A bought plastic holder for two AA cells has to be fixed on top of a toy car's circuit board by a learner, without tools and without drying time. The holder's ABS underside is 58 × 31.2 mm, with four openings of 4.5 × 3.5 mm under the ends of the cells and two 2.4 mm screw holes, and the board below it is flat, lacquered and 57.5 mm wide along the holder's length. The joint carries 0.5 N of cells in use, but lifting out a thick cell can pull upwards with an estimated 26 N. The fixing should not show round the holder. Indoor use; 100,000 a year.

Double-sided foam tape sticks at once and needs neither screws nor glue. The foam is 0.8 mm thick and gives a little, so it can follow a moulded floor that is not quite flat.

The pad covers nearly the whole underside: 57.4 × 30.6 mm, which is at least 0.3 mm inside the holder's edge all round and, set dead centre, just stays on the 57.5 mm board. With only 0.05 mm to spare there at each end, a holder set by hand will leave a thin sticky edge hanging over the board, hidden from above by the holder. The inset hides the adhesive round the holder and allows for a pad placed slightly crooked on it. Some adhesive still shows inside, through the openings in the floor, but the cells lie clear of it. Less those openings and holes, the area is about 1,680 mm², so a 26 N pull averages only about 0.015 MPa. A cell pulls off centre and loads one edge more, which is a reason to use the full area rather than two strips.

The corners are rounded to 1 mm. A steel-rule die cuts the outline in one stroke.

CAD program (build123d, mm):

```python
"""Tape."""

from build123d import *

TRAY_W = 31.2
TRAY_L = 58
TAPE_T, TAPE_INSET = 0.8, 0.3
TAPE_SIZE = (TRAY_W - 2 * TAPE_INSET, TRAY_L - 2 * TAPE_INSET, 1)  # width, length, corner radius

with BuildPart() as tape:
    with BuildSketch():
        RectangleRounded(*TAPE_SIZE)
    extrude(amount=TAPE_T)

result = tape.part
```
